Refrigerant evaporates in this tube and cools the upper wall of a steel bowl, 462.4 mm across outside. Take the bowl's axis and the underside of its floor as datum, x to the right and y to the rear. A similar 8 mm tube winds up the lower wall, out to a radius of 239.2 mm, and is joined at x -13, y 237, height 106 mm, where it runs along the wall. The supply comes from a valve below at x 233, y -70, whose socket takes an 8 mm tube down to 145 mm beneath the floor. The bowl's flange begins at height 197 mm, and insulation encloses everything out to a radius of 255 mm. Pressure reaches 20 bar at standstill. The 300 made each year must stay tight for the machine's life.

I need close contact with a round wall and no joint inside the insulation beyond the one given. Soft copper tube conducts well, brazes easily and bends without springing far back, so one 5.8 m length does it all.

The tube is 8 x 0.8 mm. At 20 bar its hoop stress is 2 x 6.4 / 1.6 = 8 MPa, which is trivial; the wall is there so that it bends without kinking.

It is wound to a centreline radius of 235.24 mm, which leaves 0.04 mm to the bowl. A dry tube would touch on a line at best and carry little heat, so every turn is soldered to the wall along its length. From the joint it climbs 3.6 turns at 19 mm pitch, to a height of 175 mm, and stays clear of the flange. A straight lead of 28 mm lets it enter the joint squarely.

At the top the tube leaves the wall along a 64 mm tangent. That carries it out to a radius of 244 mm, so in a bend of 24 mm radius it clears the next turn by 0.35 mm, then drops past the others with half a millimetre to spare, straight into the valve.

The part in CadQuery (millimetres):

```python
"""Upper coil."""

from math import cos, radians, sin, tan
import cadquery as cq

BOWL_R = 230
BOWL_T = 1.2
COIL_D, COIL_WALL, COIL_LOW, COIL_PITCH, COIL_BEND, COIL_END = 8, 0.8, 425, 19, 24, 235
COIL_SWEEPS, COIL_KINK, COIL_RUNS, COUPLING = (1160, 1308), 20, (40, 64), (9.4, 13)
COIL_R = BOWL_R + BOWL_T + COIL_D / 2 + 0.04


def on_coil(angle, z, run=0):
    """A point of the winding, or so far along its tangent."""
    a = radians(angle)
    return cq.Vector(COIL_R * cos(a) - run * sin(a), COIL_R * sin(a) + run * cos(a), z)


def tangent(angle):
    """The winding's level direction at an angle."""
    return cq.Vector(-sin(radians(angle)), cos(radians(angle)), 0)


def section(angle, z, run=0):
    """The tube's section, square to the winding's level direction."""
    plane = cq.Plane(on_coil(angle, z, run), normal=tangent(angle))
    return cq.Workplane(plane).circle(COIL_D / 2).circle(COIL_D / 2 - COIL_WALL)


def upper_coil():
    """Copper tube wound on the bowl; its origin is on the bowl's axis, 380 below the underside of the bowl's floor."""
    joint, kink = COIL_LOW + COIL_PITCH * COIL_SWEEPS[0] / 360, COIL_R * tan(radians(COIL_KINK / 2))
    first, sweep_angle = COIL_SWEEPS[0] + COIL_KINK, COIL_SWEEPS[1]
    last, top = first + sweep_angle, joint + COIL_PITCH * sweep_angle / 360

    # straight lead-in from the coupling
    lead_in = kink - COUPLING[1]
    tube = section(first, joint, -lead_in).extrude(lead_in)

    # winding, turn by turn
    for done in range(0, sweep_angle, 360):
        share = min(sweep_angle - done, 360) / 360
        z = joint + COIL_PITCH * done / 360
        turn = cq.Wire.makeHelix(COIL_PITCH, COIL_PITCH * share, COIL_R, cq.Vector(0, 0, z))
        turn = turn.rotate(cq.Vector(0, 0, 0), cq.Vector(0, 0, 1), first)
        tube = tube.union(section(first, z).sweep(turn, isFrenet=True, clean=False), clean=False)

    # lead-out, bent down to the coil's end
    outward = cq.Vector(cos(radians(last)), sin(radians(last)), 0)
    path = (
        cq.Workplane(cq.Plane(on_coil(last, top), tangent(last), outward))
        .hLine(COIL_RUNS[1] - COIL_BEND)
        .tangentArcPoint((COIL_BEND, -COIL_BEND))
        .vLineTo(COIL_END - top)
        .wire()
    )
    return tube.union(section(last, top).sweep(path), clean=False)


result = upper_coil()
```
